Cooling piece under a drone's video transmitter. Datum: the transmitter's centre, axes along its sides; mm.
- Takes heat from a shield can 21 square through a soft thermal pad. The transmitter draws up to 11 W.
- Above: the transmitter, 30.5 square, on four posts 3.5 across, on a 25.5 square.
- Below: four plastic posts 5.6 across at the same places, with an open grille 1.7 beneath their tops. M2 screws pass through from below.
- Propeller air flows past in flight; there is none on the ground, where the pilot can switch the transmitter off to keep it cool.
- Room: 20 from the centre toward each side, 22 toward each corner.
- The craft must stay light. 12,000 a year.

The heat leaves a 21 mm square, and the air can use a larger face. A flat plate does that with the least mass. Fins would fill the 1.7 mm gap that the air needs.

I blank it from 0.8 mm 5052-H32 sheet. Holes and outline come in one stroke of a compound die, and the piece is then tumbled and anodised black. The outline matches the transmitter at 30.5 mm square, with 2.5 mm corners about the hole centres. The four holes are 2.2 mm, for M2.

The thickness is ample. If 5 W flows outward past the can's edge, it crosses 4 x 21 x 0.8 = 67 mm² of aluminium over 4.75 mm, which costs under 3 °C. The passage into the air is the limit, so the plate needs the propellers running. In still air, at some 10 W/m²K, its bare faces, 2 x 930 - 21 x 21 = 1420 mm², shed only about 0.7 W at 50 °C above the air, so the pilot must switch the transmitter off while the craft waits on the ground.

CAD program (OpenSCAD, mm):

```openscad
// Heat spreader. Aluminium plate between the video unit and the grille

$fn = 96;

M2_CLEAR = 2.2;
STACK_PITCH = 25.5;  // side of the square of M2 holes
SPREADER_T = 0.8;
VIDEO_W = 30.5;

module rounded_square(w, r) {
    offset(r = r)
        square(w - 2 * r, center = true);
}

linear_extrude(height = SPREADER_T)
    difference() {
        rounded_square(VIDEO_W, (VIDEO_W - STACK_PITCH) / 2);
        for (x = [-1, 1], y = [-1, 1])
            translate([x, y] * STACK_PITCH / 2)
                circle(d = M2_CLEAR);
    }
```
